- Anchors one end of a diagonal tension rod that stops a crane runway from swaying lengthwise. The same piece should serve at the runway's underside and at the floor plate.
- The rod ends in a fork 44 mm wide with a slot of 13.7 mm and a 20 mm pin. The fork reaches 25 mm past the pin, and its slot is 75 mm deep behind it.
- The rod stands at 51° to the mounting face, in the lug's plane.
- Three bridges braking together push one runway with 16 kN; a single rod takes it all, as 25 kN of pull.
- Indoor use, no corrosion beyond normal damp.
- Eighty a year.

A flat plate in the fork's slot is enough, and the slot sets its thickness: 12.7 mm S355 leaves 1 mm of play.

The pin hole is 20.3 mm and lies 55 mm from the mounting face. The fork's corner swings at 33 mm from the pin, so it clears the face at any angle. The lug is 90 mm high with corners rounded to 25 mm, well inside the slot's depth.

The foot is 110 mm long because the rod pulls at an angle. The 16 kN sideways at 55 mm, with 19.5 kN straight out, gives about 48 MPa at the root. Pin pressure is 25 kN / (20 x 12.7) = 98 MPa.

The outline tapers towards the tip and is symmetric, so one laser-cut piece fits every place.

The model, in FreeCAD:

```python
"""Brace lug."""

import FreeCAD as App
import Part
from FreeCAD import Vector

T13 = 12.7
LUG_W, LUG_H, LUG_PIN = 110, 90, 55
BRACE_D = 20


def both_sides(half):
    return half + [(-x, y) for x, y in reversed(half)]


points = [Vector(x, y, -T13 / 2) for x, y in both_sides([(LUG_W / 2, 0), (LUG_W / 4, LUG_H)])]
shape = Part.Face(Part.makePolygon(points + points[:1]))
lug = shape.extrude(Vector(0, 0, T13))

top_corners = [
    e for e in lug.Edges
    if abs(e.CenterOfMass.y - LUG_H) < 0.01 and abs(e.CenterOfMass.z) < 0.01
]
lug = lug.makeFillet(25, top_corners)

hole = Part.makeCylinder((BRACE_D + 0.3) / 2, T13 + 2, Vector(0, LUG_PIN, -T13 / 2 - 1))
lug = lug.cut(hole)

result = lug
Part.show(result)
```
